- Carries two folding blades on the tail of a drone and turns with the motor shaft.
- Datum: the shaft axis and the face toward the motor.
- It is clamped between a 15 mm collar and a nut, on an 8 mm stud.
- Blade roots: 8 mm thick, rounded to 4 mm radius about a 3 mm pin. Pin to tip is 131 mm; the propeller measures 305 mm across.
- Blades fold away from the motor by 95°. Thrust pushes them toward the motor, and they must stop square to the shaft.
- 9,000 rpm, 0.85 N·m. Each blade weighs 10 g, centred about 75 mm from the axis.
- Grass, grit and rain.
- 300 a year.

Centrifugal force rules here: 0.010 × 942² × 0.075 = 670 N on each pin. I mill the yoke from 6061-T6 flat bar, 15.9 × 9.5 mm, a stock size that needs no work on its long faces. It is sawn to 56 mm.

The pins stand 21.5 mm from the axis, as blade length and propeller diameter require. Each fork is 8.2 mm wide, 0.2 mm more than the blade root, and leaves cheeks of 3.8 mm. The pin bears on them with 670 / (2 × 3.8 × 3) = 29 N/mm², low for this alloy.

The slots don't go right through. A 1.5 mm web stays on the motor side, 0.05 mm from the root, and stops the blade when it is open; the other side is free for folding. The slots start 15 mm from the axis, so collar and nut clamp solid metal. The 8.03 mm bore centres the yoke on its stud.

The part in build123d (millimetres):

```python
"""Propeller yoke. The web under each fork stops the blade when it is open."""

from build123d import *

LEAD_IN = 0.5
YOKE_L, YOKE_W, YOKE_T, YOKE_WEB, YOKE_HOLE = 56, 15.875, 9.525, 1.5, 8.03
FORK_W, FORK_FROM, FORK_R, PIN_R, ROOT_R, BLADE_HOLE = 8.2, 15, 3, 21.5, 4, 3.1
LOW = (Align.CENTER, Align.CENTER, Align.MIN)
CUT = Mode.SUBTRACT
PIN_HEIGHT = YOKE_WEB + ROOT_R + 0.05

with BuildPart() as yoke:
    Box(YOKE_L, YOKE_W, YOKE_T, align=LOW)
    Hole(YOKE_HOLE / 2)
    chamfer(yoke.edges().filter_by(GeomType.CIRCLE).sort_by(Axis.Z)[0], LEAD_IN)
    with BuildSketch(Plane.XY.offset(YOKE_WEB)):
        with Locations(*[(side * (FORK_FROM + 10), 0) for side in (-1, 1)]):
            RectangleRounded(20, FORK_W, FORK_R)
    extrude(amount=YOKE_T, mode=CUT)
    with Locations(*[(side * PIN_R, 0, PIN_HEIGHT) for side in (-1, 1)]):
        Cylinder(BLADE_HOLE / 2, YOKE_W, rotation=(90, 0, 0), mode=CUT)

result = yoke.part
```
